Sweeping element for a toy floor robot: it turns at 120 rpm about a vertical axis and pushes dry crumbs along a hard floor.

It is fixed under a hub whose flat face, 14.6 mm across, is 13.4 mm above the floor. The hub has a centring nose 4.8 mm across and 1.8 mm long. It takes two 2.2 mm screws, 4.8 mm from the axis, at 45° and 225° to the robot's length.

The bristles should sweep a circle of 74 mm. On the rearward part of each turn they climb a sill 3.9 mm above the floor and must spring back. The drive gives 0.07 N·m at most. It should be soft to fingers, and cheap enough to replace when worn; 3,000 a year go into new robots.

I cut the whole brush from one sheet of PET film, 0.4 mm thick, so there are no tufts to set. A laser makes the slits, which are too fine for a steel rule, and the arms are then formed hot.

Four arms, 5.6 mm wide, are each slit into five bristles of 0.8 mm with 0.4 mm gaps. The slits start 9 mm from the axis, outside the knee, which stays whole.

Each arm leaves the flat centre at 6 mm, bends down 68° and curves out to a slope of 12°, reaching 36 mm while it is free. With a knee formed to 64°, its tip would stay 0.1 mm above the floor and not press on it. At 68° the free tips hang 1.9 mm lower than the floor, which bends them up until they lie at about 8° and reach 37 mm.

Over the sill the knee opens to 57.5°, which is 10.5° from the formed 68°. The strain is 0.2 × 0.183 / 1.78 = 2.1%, and PET yields at about 4%, so it springs back.

The centre has a 5 mm hole for the nose and two 2.4 mm screw holes.

The part in CadQuery (millimetres):

```python
"""Brush star, free as it is formed. z = 0 is the underside of its flat centre, 13 mm above the floor, and +y points to the robot's rear."""

import math
import cadquery as cq

CLEAR_22 = 2.4


def polar(centre, radius, angle):
    return (centre[0] + radius * math.cos(math.radians(angle)), centre[1] + radius * math.sin(math.radians(angle)))


BRUSH_R = 37
BRUSH_ARMS = 4
BRISTLES, BRISTLE_W, BRISTLE_GAP, STAR_T = 5, 0.8, 0.4, 0.4
ARM_W = BRISTLES * BRISTLE_W + (BRISTLES - 1) * BRISTLE_GAP
STAR_FLAT_R = 6
KNEE_R = 1.3
KNEE_ANGLE = 64  # with the arm on the floor
KNEE_SET = 4  # degrees by which the free arms are bent further, so that the tips press on the floor
SWEEP_R = 16
TIP_ANGLE = 8
SLIT_FROM = 9
ARM_LIFTS = BRUSH_ARMS * (-KNEE_SET,)
STAR_D, STAR_BORE, STAR_SCREW_R = 15.5, 5, 4.8
STAR_SCREW_ANGLE = 45
STAR_SCREWS = [polar((0, 0), STAR_SCREW_R, angle) for angle in (STAR_SCREW_ANGLE, STAR_SCREW_ANGLE + 180)]


def arm_line(lift=0, offset=0):
    """The middle of a brush arm in its upright plane, or a line offset upwards from it: flat, down over the knee, and out along the floor. A lifted arm has opened at its knee; with a lift below 0 it is bent further."""
    knee, sweep, bend, tip = KNEE_R + STAR_T / 2, SWEEP_R + STAR_T / 2, math.radians(KNEE_ANGLE), math.radians(TIP_ANGLE)
    straight_from = STAR_FLAT_R + (knee + sweep) * math.sin(bend) + 2 * STAR_T * math.cos(bend) - sweep * math.sin(tip)
    turn, swing = KNEE_ANGLE - lift, KNEE_ANGLE - TIP_ANGLE
    drop = 2 * STAR_T + knee * math.radians(lift)
    knee_centre = (STAR_FLAT_R, -KNEE_R)
    sweep_centre = polar(polar(knee_centre, knee + sweep, 90 - turn), drop, -turn)
    down = [polar(knee_centre, knee + offset, 90 - part * turn) for part in (0, 0.5, 1)]
    out = [polar(sweep_centre, sweep - offset, 270 - turn + part * swing) for part in (0, 0.5, 1)]
    end = polar(out[2], (BRUSH_R - straight_from) / math.cos(tip), swing - turn)
    return [(STAR_FLAT_R - 1, STAR_T / 2 + offset), *down, *out, end]


def brush_arm(lift):
    top, under = arm_line(lift, STAR_T / 2), arm_line(lift, -STAR_T / 2)
    arm = (
        cq.Workplane("XZ")
        .moveTo(*top[0])
        .lineTo(*top[1])
        .threePointArc(top[2], top[3])
        .lineTo(*top[4])
        .threePointArc(top[5], top[6])
        .lineTo(*top[7])
        .lineTo(*under[7])
        .lineTo(*under[6])
        .threePointArc(under[5], under[4])
        .lineTo(*under[3])
        .threePointArc(under[2], under[1])
        .lineTo(*under[0])
        .close()
        .extrude(ARM_W / 2, both=True)
    )
    slits = (
        cq.Workplane("XY", origin=(SLIT_FROM + BRUSH_R / 2, 0, 0))
        .rarray(1, BRISTLE_W + BRISTLE_GAP, 1, BRISTLES - 1)
        .box(BRUSH_R, BRISTLE_GAP, BRUSH_R)
    )
    return arm.cut(slits)


arms = [brush_arm(lift) for lift in ARM_LIFTS]
star = (
    cq.Workplane("XY")
    .circle(STAR_D / 2)
    .extrude(STAR_T)
    .intersect(cq.Workplane("XY").rect(2 * STAR_FLAT_R, 2 * STAR_FLAT_R).extrude(STAR_T))
)
for count, arm in enumerate(arms):
    star = star.union(arm.rotate((0, 0, 0), (0, 0, 1), count * 360 / BRUSH_ARMS))
star = (
    star.faces(">Z")
    .workplane(origin=(0, 0, 0))
    .hole(STAR_BORE)
    .pushPoints(STAR_SCREWS)
    .hole(CLEAR_22)
)

result = star
```
